Each rotor of a folding quadcopter has two separate blades that spin flings outward and that fold along the arm for carrying. This is the blade for the two clockwise rotors, seen from above. Four per craft make 400,000 a year.

Datum: pivot axis, z = 0 on the motor bell's top, blade along +x; mm.
- Pivot: a screw with a shoulder 2.6 in diameter and 4.1 high, under a head 4.4 wide and 0.9 high. It stands 5 from the rotor axis, opposite the second blade's pivot.
- The blade must swing freely with the screw tight.
- The next rotor's axis is 143 away, with equal blades at a different height, and the discs may not overlap in plan.
- Folded, the body's underside lies 5.9 above the bell.
- Hover at 5,800 rpm with 4.2 mN·m a rotor; top speed 8,000 rpm, with about 0.4 N of lift a blade.
- It will hit grass, furniture and fingers.
- Assemblers must tell it from the anticlockwise blade; clockwise arms carry one tick.

PA6 suits a blade that will strike things: it bends where a stiffer, more brittle plastic would chip. Moulding gives the twisted form and the root in one shot.

The tip lies 62.5 mm from the pivot, so the rotor measures 135 mm and leaves 8 mm to its neighbour. Seen from above, the blade widens to 15 mm near mid-span, and the pitch falls from about 24° at 15 mm from the pivot to 8° near the tip, as the air speed rises. Thickness runs from 2.0 mm at the root to 0.7 at the tip.

At 8,000 rpm a blade of about 0.9 g, with its centre 30 mm out, pulls with some 19 N. The 6 mm root boss leaves about 12 mm² beside the hole, so it sees around 1.6 MPa.

The bore is 2.75 mm, and the web under the screw's head is 0.15 mm shorter than the shoulder, so the blade stays free. The boss sinks the head flush. One sunk tick near the root matches the arm's.

The model, in FreeCAD:

```python
"""Propeller blade A."""

import FreeCAD as App
import Part
from FreeCAD import Vector
from math import radians, sin

GROOVE_W, GROOVE_DEEP = 0.5, 0.2
BLADE_MARK_X = 7
MARK_LEN = 2.6
MARK_PITCH = 1.2
ROOT_D = 6
ROOT_H = 5
BLADE_PLAY = 0.15
BLADE_EDGE = 0.5
CAMBER = 0.04
ROOT_FOOT_D, ROOT_STEP_Z = 5.7, 1.9
BLADE = [(1.6, 2.3, 3.4, -2.3, 2.2, 2.0), (4.5, 3.7, 4.2, -3.9, 1.6, 1.8), (8, 4.7, 4.8, -5.3, 0.9, 1.5), (15, 5.7, 5.2, -7.6, -0.6, 1.3),
         (23.5, 6.4, 4.8, -8.7, -1.0, 1.2), (33, 6.0, 3.8, -9.0, -0.7, 1.1), (44, 4.8, 3.2, -8.0, 0.2, 1.0), (53.5, 3.6, 3.1, -6.0, 1.4, 0.9),
         (59, 2.7, 3.2, -4.2, 2.2, 0.8), (62.5, 2.2, 3.2, -0.6, 2.8, 0.7)]  # radius, leading y, z, trailing y, z, thickness
PIVOT_HEAD_D = 4.4
PIVOT_HEAD_H = 0.9
PIVOT_SHANK_D = 2.6


def peg(d, z0, z1):
    """A round pin or bore."""
    return Part.makeCylinder(d / 2, z1 - z0, Vector(0, 0, z0))


def hand_marks(hand, x, y):
    """Upright tools for the ticks that match a blade to its arm."""
    return [Part.makeBox(MARK_LEN, GROOVE_W, 20, Vector(x - MARK_LEN / 2, y + k * MARK_PITCH - GROOVE_W / 2, -5))
            for k in ((0,) if hand > 0 else (-0.5, 0.5))]


def handed(shape, hand):
    return shape if hand > 0 else shape.mirror(Vector(0, 0, 0), Vector(0, 1, 0))


def blade_rows(count=21):
    """The blade's table at even steps, on a smooth curve through its rows."""
    rows, out = BLADE, []

    def rate(k):
        before, after = rows[max(k - 1, 0)], rows[min(k + 1, len(rows) - 1)]
        return [(b - a) / (after[0] - before[0]) for a, b in zip(before, after)]

    for i in range(count):
        r = rows[0][0] + (rows[-1][0] - rows[0][0]) * i / (count - 1)
        k = min(sum(row[0] <= r for row in rows), len(rows) - 1) - 1
        h = rows[k + 1][0] - rows[k][0]
        t = (r - rows[k][0]) / h
        out.append([(1 + 2 * t) * (1 - t) ** 2 * a + t * (1 - t) ** 2 * h * p + t * t * (3 - 2 * t) * b + t * t * (t - 1) * h * q
                    for a, b, p, q in zip(rows[k], rows[k + 1], rate(k), rate(k + 1))])
    return out


def aerofoil(row, side):
    """Points of the upper (1) or lower (-1) skin or the camber line (0), from the leading edge back."""
    r, lead_y, lead_z, trail_y, trail_z, thick = row
    points = []
    for t in (0, 0.12, 0.3, 0.5, 0.75, 1):
        swell = sin(radians(180 * t ** 0.7))
        z = lead_z + (trail_z - lead_z) * t + CAMBER * (lead_y - trail_y) * swell + side * (BLADE_EDGE + (thick - BLADE_EDGE) * swell) / 2
        points.append(Vector(r, lead_y + (trail_y - lead_y) * t, z))
    return points


def skin_line(points):
    curve = Part.BSplineCurve()
    curve.interpolate(Points=points, Parameters=[0, 0.12, 0.3, 0.5, 0.75, 1])
    return curve.toShape()


def blade():
    """The anticlockwise blade."""
    sections = []
    for row in blade_rows():
        upper, lower = aerofoil(row, 1), aerofoil(row, -1)
        sections.append(Part.Wire([skin_line(upper), Part.makeLine(upper[-1], lower[-1]),
                                   skin_line(lower), Part.makeLine(lower[0], upper[0])]))
    shape = Part.makeLoft(sections, True, False, False, 8)
    shape = shape.multiFuse([peg(ROOT_FOOT_D, BLADE_PLAY / 2, ROOT_STEP_Z), peg(ROOT_D, ROOT_STEP_Z, ROOT_H)]).removeSplitter()
    shape = shape.cut(peg(PIVOT_SHANK_D + BLADE_PLAY, -1, ROOT_H))
    return shape.cut(peg(PIVOT_HEAD_D + 0.2, ROOT_H - PIVOT_HEAD_H - BLADE_PLAY / 2, ROOT_H + 1))


hand = 1

part = blade()
ticks = Part.makeCompound(hand_marks(hand, BLADE_MARK_X, 0))
ticks = ticks.cut(Part.makeBox(40, 40, BLADE[2][2] / 2 + 6, Vector(-20, -20, -6)))
for sunk in (0, 1):
    ticks = ticks.cut(part.translated(Vector(0, 0, -GROOVE_DEEP - sunk)))
part = part.cut(ticks)

result = handed(part, -hand)
Part.show(result)
```
